Oil at up to 150 MPa must not pass a small piston that moves 4 mm in a 7 mm cylinder, each time a tool is clamped. The seal sits on a 3.5 mm stem in a groove 2.5 mm long, with a 0.5 mm fillet at its rear root. A stiff ring behind it covers the piston's play. To get there it has to stretch over a 4.8 mm nose, and then, on the piston, pass an 8.5 mm hole and a cone that narrows from 7.9 to 7 mm. It stays in mineral oil for the life of the tool holder, with 2,000 holders built each year.

The seal needs to be stiff enough not to flow at 150 MPa, yet stretch by 37% from 3.5 to 4.8 mm. Polyurethane of 95 Shore A does both and stands mineral oil.

It is a plain ring, 7.6 mm across when free. In the cylinder it is squeezed by 0.3 mm a side, which is 15% of its 2.05 mm section, so it seals before any pressure builds up. At 7.6 mm it also fits the 7.9 mm mouth of the cone.

A 0.6 mm chamfer on the front outer edge leads it into the cylinder, and a 0.5 mm radius inside the rear edge matches the stem's fillet. It is pressed in a two-part mould that parts at the rear end, so no flash lies on the sealing band.

The model, in CadQuery:

```python
"""Piston seal."""

import cadquery as cq

CORNER = 0.5
CHAMFER = 0.6
STEM_D = 3.5
SEAL_D, SEAL_L = 7.6, 2.5  # 95 Shore A; free size

seal = (
    cq.Workplane("XY")
    .circle(SEAL_D / 2)
    .circle(STEM_D / 2)
    .extrude(SEAL_L)
    .faces(">Z")
    .edges(cq.selectors.RadiusNthSelector(-1))
    .chamfer(CHAMFER)
    .faces("<Z")
    .edges(cq.selectors.RadiusNthSelector(0))
    .fillet(CORNER)
)

result = seal
```
